At each end of a shaft that turns one way at up to 120 rpm, a cam works two sprung levers through rollers 19 mm across and 9.4 mm wide, which press with about 5 N. It must hold the rollers' centres 25.5 mm from the axis and let them fall by at least 5 mm twice a turn, 88 degrees apart. The shaft's end is 6 mm across and 9 mm long, with a flat 2.2 mm from the axis and a pit for an M3 set screw 3.5 mm from the cam's inner face; that face also carries two 3 x 10 mm grooved pins at 13 mm radius, standing out 4.6 mm and loaded with up to 15 N, one midway between the falls and one 88 degrees ahead of it, mirrored at the other end. That makes 3,000 a year.

Rollers of 9.5 mm radius held at 25.5 mm give a round of 16 mm radius. Two scoops at 44 degrees on either side of a nose make the falls. Their radius is 13 mm, so the roller drops in without jamming. Their floors lie 10.7 mm from the axis, which gives a fall of 5.3 mm.

The outline is the same on both sides of the nose. With three pin holes, at the nose and 88 degrees to either side, one moulding serves both ends of the shaft, and each end uses the two holes it needs.

Each hole is 5.4 mm deep, with 1.5 mm of wall toward the rim and 1.6 mm of floor. Under 15 N the mean pressure is 15 / (3 x 5.4) = 0.9 MPa, and the tilting of the pin adds several times that.

Glass-filled nylon is cored from both faces to a 2.3 mm rim, so that it cools evenly. The flat takes the torque, and the set screw enters opposite the nose.

CAD program (build123d, mm):

```python
"""Cam. The set screw comes in opposite the nose, into the pit in the shaft's flat."""

import math
from build123d import *

BASE = (Align.CENTER, Align.CENTER, Align.MIN)
DRAFT, DIMPLE = 1, 0.6
PLAY = 0.2  # of the bore on the shaft's end
CORE = {3: 2.5, 4: 3.3, 5: 4.2}
SHAFT_END_D = 6
END_FLAT = 2.2
CAM_W = 9
CAM_R = 16
CAM_HUB_D = 10
CAM_RIM = 2.3
CAM_POCKET = 2
CAM_SCREW_Z, CAM_DIMPLES = (CAM_W - CAM_POCKET) / 2, (-10, 6.7)
SCOOP_R, SCOOP_OUT, SCOOP_TURN, CAM_CORNER = 13, 23.7, 44, 1.5
SMALL_HOLE = 2.5
TRIP_D = 3
STOP_PIN_L = 10
STOP_PIN_OUT = 4.6
TRIP_R, TRIP_TURNS = 13, (0, 2 * SCOOP_TURN)  # ahead of the nose


def sin(a):
    return math.sin(math.radians(a))


def cos(a):
    return math.cos(math.radians(a))


def polar(p, r, a):
    return p[0] + r * cos(a), p[1] + r * sin(a)


def lengthwise(way, x, y, z):
    return Plane((x, y, z), x_dir=(0, 0, 1), z_dir=(way, 0, 0)).location


def cam_outline(less=0):
    """The nose points along +x."""
    with BuildSketch() as outline:
        Circle(CAM_R - less)
        with Locations(*[polar((0, 0), SCOOP_OUT, way * SCOOP_TURN) for way in (1, -1)]):
            Circle(SCOOP_R + less, mode=Mode.SUBTRACT)
        fillet([v for v in outline.vertices() if v.X > 0], max(CAM_CORNER - less, 0.4))
    return outline.sketch


TRIP_HOLES = [polar((0, 0), TRIP_R, turn) for turn in (-TRIP_TURNS[1], *TRIP_TURNS)]  # either side uses the nose's hole and the one that runs ahead of it


def cam_moulding():
    with BuildPart() as pocket:
        extrude(cam_outline(CAM_RIM), CAM_POCKET, taper=3)
        Cone(CAM_HUB_D / 2, CAM_HUB_D / 2 + 0.1, CAM_POCKET, align=BASE, mode=Mode.SUBTRACT)
    with BuildPart() as cam:
        extrude(cam_outline(), CAM_W, taper=0.6)
        with Locations(Location((0, 0, CAM_W), (180, 0, 0))):
            add(pocket.part, mode=Mode.SUBTRACT)
        with Locations(*[(x, 0, CAM_W - CAM_POCKET) for x in CAM_DIMPLES]):
            Hole(SMALL_HOLE / 2, DIMPLE)
        with BuildSketch() as back:  # cored from behind
            add(cam_outline(CAM_RIM))
            Circle(CAM_HUB_D / 2 + 0.5, mode=Mode.SUBTRACT)
            Rectangle(CAM_R, 6, align=(Align.MAX, Align.CENTER), mode=Mode.SUBTRACT)
            with Locations(*TRIP_HOLES):
                Circle(TRIP_D / 2 + CAM_RIM, mode=Mode.SUBTRACT)
        extrude(amount=CAM_W / 2, taper=DRAFT, mode=Mode.SUBTRACT)
        with Locations(*TRIP_HOLES):
            Cylinder(TRIP_D / 2, STOP_PIN_L - STOP_PIN_OUT, align=BASE, mode=Mode.SUBTRACT)
        with BuildSketch():
            Circle((SHAFT_END_D + PLAY) / 2)
            split(bisect_by=Plane.YZ.offset(-END_FLAT - PLAY / 2), keep=Keep.TOP)
        extrude(amount=CAM_W, mode=Mode.SUBTRACT)
        with Locations(lengthwise(-1, 0, 0, CAM_SCREW_Z)):
            Cylinder(CORE[3] / 2, CAM_R, align=BASE, mode=Mode.SUBTRACT)
    return cam.part


with BuildPart() as cam:
    add(cam_moulding())
    with Locations(lengthwise(-1, 0, 0, CAM_SCREW_Z)):
        Cylinder(3 / 2, CAM_R, align=BASE, mode=Mode.SUBTRACT)

result = cam.part
```
